At the front of a robot's forearm a hollow shaft must drive a cross shaft at equal speed. You have the gear on the hollow shaft. All distances are from the point where the two axes cross, at 90 degrees.

The mate is a bevel gear of module 2.5 with 26 teeth, 9 mm wide. Your shaft is 25 mm across and ends at 36 mm; it has a key 6 mm wide and 4 mm high, sunk 2 mm, from 40 to 60 mm. A shim at 70 mm sets your position. Between 65 and 71 mm you pass through a 41 mm hole.

A smaller gear spins inside yours on its own rod: 46 mm across at 19.5 mm, 34 at 25.5, then a 24 mm hub back to 35. Peak torque is 9 N m, both ways, at about 3,300 rpm in oil. 1,000 a year.

Equal speed at a right angle means a mitre pair, so this gear also has 26 teeth of module 2.5 and a 9 mm face. The peak force at mid-face is 9 / 0.0293 = 307 N, small for such teeth. Wear matters more than strength: 16MnCr5, turned, with milled teeth, case-hardened, and then lapped by a gear maker together with its mate.

The front is dished. A cone runs from the inner ends of the teeth down to a 32 mm recess at 36 mm, and the smaller gear turns in that space.

Behind the teeth a 36 mm hub reaches back to the shim and clears the 41 mm hole by 2.5 mm all round. Its bore is 34 mm long, which keeps the gear square on the shaft. The bore is ground 0.02 mm under 25, so the gear goes on hot and has no play when the drive reverses. The keyway runs right through and leaves 3.3 mm of hub over it.

CAD program (FreeCAD, mm):

```python
"""Tube bevel."""

import math
import FreeCAD as App
import Part
from FreeCAD import Vector


def polar(radius, angle):
    return radius * math.cos(math.radians(angle)), radius * math.sin(math.radians(angle))


LEAD = 0.5  # lead-in chamfer
SHRINK = 0.02
BACKLASH = 0.04  # off each tooth, as finished; the shift of -0.02 in bevel_flank takes off 0.04 more at module 2.5. A gear maker hobs the spur gears 0.1 full and grinds their flanks crowned after hardening; the bevels' teeth are milled close to size, hardened and lapped in pairs. The programs cut all to size
KEY = (6, 4, 2)  # width, height, seat depth. DIN 6885 gives a shaft of 25 a larger key

# A mitre gear under its apex; back and floor are the ends of its bore.
module, teeth, width = 2.5, 26, 9
bore, hub_d, back = 25, 36, 70
recess_d, floor = 32, 36


def flank_angle(gear_module, teeth, shift, radius, backlash=BACKLASH):
    """Half the angle that a 20 degree involute tooth takes at this radius, in degrees."""
    involute, pressure = lambda a: math.tan(a) - a, math.radians(20)
    base = gear_module * teeth / 2 * math.cos(pressure)
    at_pitch = (math.pi / 2 + 2 * shift * math.tan(pressure) - backlash / gear_module) / teeth
    return math.degrees(at_pitch + involute(pressure) - involute(math.acos(min(base / radius, 1))))


def keyway_size(d):
    """Width of the hub's keyway, and its floor from the axis."""
    key_width, height, seat = KEY
    return key_width, d / 2 - seat + height + 0.2


def bevel_point(height, inner=False):
    """Radius and z of the place so far above the pitch cone, at the teeth's outer or inner end."""
    radius = module * teeth / 2
    share = 1 - inner * width / (radius * math.sqrt(2))
    return share * (radius + height / math.sqrt(2)), share * (height / math.sqrt(2) - radius)


def bevel_profile():
    r, hub = (bore - SHRINK) / 2, hub_d / 2
    heel, toe = bevel_point(-2.4 * module), bevel_point(-2.2 * module, True)
    return [(r + LEAD, -back), (hub - LEAD, -back), (hub, LEAD - back), (hub, min(heel[1], -floor - 6)), heel, bevel_point(module),
            bevel_point(module, True), toe, (recess_d / 2, -floor), (r, -floor), (r, LEAD - back)]


def bevel_flank(height):
    """A place on the flank, at the outer end of the gap that lies on +x. The flank runs straight from there to the apex."""
    round_teeth = teeth * math.sqrt(2)
    r, z = bevel_point(height)
    angle = 180 / teeth - math.sqrt(2) * flank_angle(module, round_teeth, -0.02, module * round_teeth / 2 + height)
    return Vector(*polar(r, angle), z)


def bevel_gap():
    """Root, middle and tip of that flank, on the plane that touches the back cone."""
    pitch = Vector(1, 0, -1) * (module * teeth / 2)
    return [p * (pitch.dot(pitch) / p.dot(pitch)) for p in (bevel_flank(k * module) for k in (-1.3, 0, 1.1))]


def gap_wire(k):
    """The outline of the gap, scaled from the apex."""
    a, b, c = [p * k for p in flank]
    d, e, f = [p * k for p in reversed(other)]
    return Part.Wire([Part.Arc(a, b, c).toShape(), Part.Arc(c, crown * k, d).toShape(),
                      Part.Arc(d, e, f).toShape(), Part.LineSegment(f, a).toShape()])


flank = bevel_gap()
other = [Vector(p.x, -p.y, p.z) for p in flank]
crown = (flank[2] + other[2]) * 0.5 + Vector(1, 0, 1)

# The seam of the turned faces lies in a gap and in the keyway
points = [Vector(*polar(r, 180 / teeth), z) for r, z in bevel_profile()]
bevel = Part.Face(Part.makePolygon(points + points[:1])).revolve(Vector(0, 0, 0), Vector(0, 0, 1), 360)

key_width, key_floor = keyway_size(bore)
bevel = bevel.cut(Part.makeBox(key_floor, key_width, back, Vector(0, -key_width / 2, -back)))

gap = Part.makeLoft([gap_wire(k) for k in (0.68, 1.05)], True, True)
bevel = bevel.cut([gap.rotated(Vector(0, 0, 0), Vector(0, 0, 1), 360 * (k + 0.5) / teeth) for k in range(teeth)])

result = bevel
Part.show(result)
```
